Air-side surface for a 310 W processor in a fanless server card.

1. Two identical units stand end to end on a flat copper heat spreader, 162 mm long and 86.7 mm wide, and are soldered to it.
2. Above the spreader there are 22.5 mm to the duct's ceiling. A foam strip needs about 1 mm of that.
3. Air flows along the 162 mm, 14 l/s in all, entering at up to about 40 °C. The whole card may use 400 Pa.
4. The spreader should stay near 65 °C.
5. Both units together may weigh 250 g.
6. Production needs 400,000 units a year.

The spreader is some 25 K above the entering air, but 310 W warms 14 l/s by about 20 K on the way. That leaves about 5 K at the exit and 13 K on average, so area decides. Extruded fins this tall need gaps over 2 mm, so the stack is made of stamped strips that interlock.

Each unit has 55 fins of 1050-H14 aluminium, 0.3 thick at 1.6 pitch. That makes 54 channels, 1.3 wide and 20.9 high, with 54 x 2 x 20.9 x 81 = 0.18 m² of side surface. At 14 l/s the air moves at 0.014 / 0.00147 = 9.5 m/s; the pressure it takes is to be tested.

Flanges folded at the foot and the top close both sides of every channel. The feet form a continuous face for the solder, and the top keeps air in and gives the foam a flat seat. At 21.5 high the stack leaves 1.0 under the ceiling.

Two units weigh about 174 g; copper would be 576 g. Aluminium doesn't take solder by itself, so the stack is nickel-plated.

CAD program (CadQuery, mm):

```python
"""Fin stack. Zipper fins in X and Y, stacked along Z; their flanges close both long sides."""

import cadquery as cq

CHAMBER = (162, 73, 4)
FINS = 55
FIN_T = 0.3
FIN_PITCH = 1.6
FIN_L = CHAMBER[0] / 2
FIN_H = 21.5
STACK_W = (FINS - 1) * FIN_PITCH + FIN_T

stack = (
    cq.Workplane("YZ")
    .center(FIN_H / 2, STACK_W / 2)
    .rect(FIN_H, STACK_W)
    .rarray(FIN_H, FIN_PITCH, 1, FINS - 1)
    .rect(FIN_H - 2 * FIN_T, FIN_PITCH - FIN_T)
    .extrude(FIN_L)
)

result = stack
```
